The drive pulley in our robot's upper link has no upper flange, so that its belt can be laid on from above. This piece becomes that flange, and the screws that hold it also clamp the pulley to its shaft.

Datum is the top of the pulley's teeth, on its axis. The tooth tips are Ø70.5. The belt's edge runs 0.2 below the datum, and its back stands 1.7 outside the tips. The pulley has a centring recess of Ø30, 2.5 deep, and clearance holes under it. Through these, four M4 threads in the shaft's head can be reached, on Ø18 at 45° to the axes; they begin 5.2 below the datum.

The link leaves a round room of Ø88, and its lid lies 7.3 above the datum. The belt only touches the keeper when it wanders. Vacuum of 1e-7 mbar, up to 80 °C. Yearly need: 300.

Two different thicknesses are wanted here: little where the belt's edge may rub, and more where the screws pull. So the keeper is a thin disc with a boss, turned from 6061-T6 bar, parted off, faced and drilled.

The disc is 0.8 thick and Ø75.5. It stands 2.5 past the tooth tips, so it still covers the belt's 1.7 back with 0.8 to spare.

The boss is Ø29.8 and 2.5 high, and centres the disc in the pulley's Ø30 recess. It also gives the screws their depth. An M4 countersunk head is 2.5 deep and would break through a 0.8 disc. With the boss there is 3.3, so 0.8 remains under each head.

The four holes lie on the shaft's Ø18 pattern. The heads are Ø9, so they end at radius 13.5, within the boss. There is no hole in the middle, as no other shaft passes through.

CAD program (CadQuery, mm):

```python
"""Upper belt keeper."""

import math
import cadquery as cq

LEAD_IN, EDGE = 0.5, 0.3  # chamfers of seats and spigots; of short or thin ones, and of edges that a hand meets
CLEAR = {2.5: 2.9, 3: 3.4, 4: 4.5, 5: 5.5, 6: 6.6, 8: 9}

SHAFT_BOLTS = ((41, 6, 0), (18, 4, 45))  # bolt circle diameter, count, start angle
BELT_PITCH = 5
CORD_LINE = 0.57
DRIVE_TEETH = 45
KEEPER_T, KEEPER_BOSS_H, FLANGE_RISE = 0.8, 2.5, 2.5  # a keeper is the upper flange of each belt's small pulley; flanges stand so far past the teeth
KEEPER_BOSSES = (50, 30)  # for the screws of the middle shaft; of the inner shaft or an elbow post


def tip_radius(teeth):
    return teeth * BELT_PITCH / (2 * math.pi) - CORD_LINE


teeth = DRIVE_TEETH
boss = KEEPER_BOSSES[1]
bolt_circle, count, start = SHAFT_BOLTS[1]
size = 4
head = 2.24

rim, pilot = 2 * (tip_radius(teeth) + FLANGE_RISE), boss - 0.2

result = (
    cq.Workplane("XY")
    .circle(rim / 2)
    .extrude(KEEPER_T)
    .faces("<Z")
    .edges()
    .chamfer(EDGE)
    .faces("<Z")
    .workplane()
    .circle(pilot / 2)
    .extrude(KEEPER_BOSS_H)
    .faces("<Z")
    .edges()
    .chamfer(LEAD_IN)
    .faces(">Z")
    .workplane()
    .polarArray(bolt_circle / 2, start, 360, count)
    .cskHole(CLEAR[size], head * size, 90)
)
```
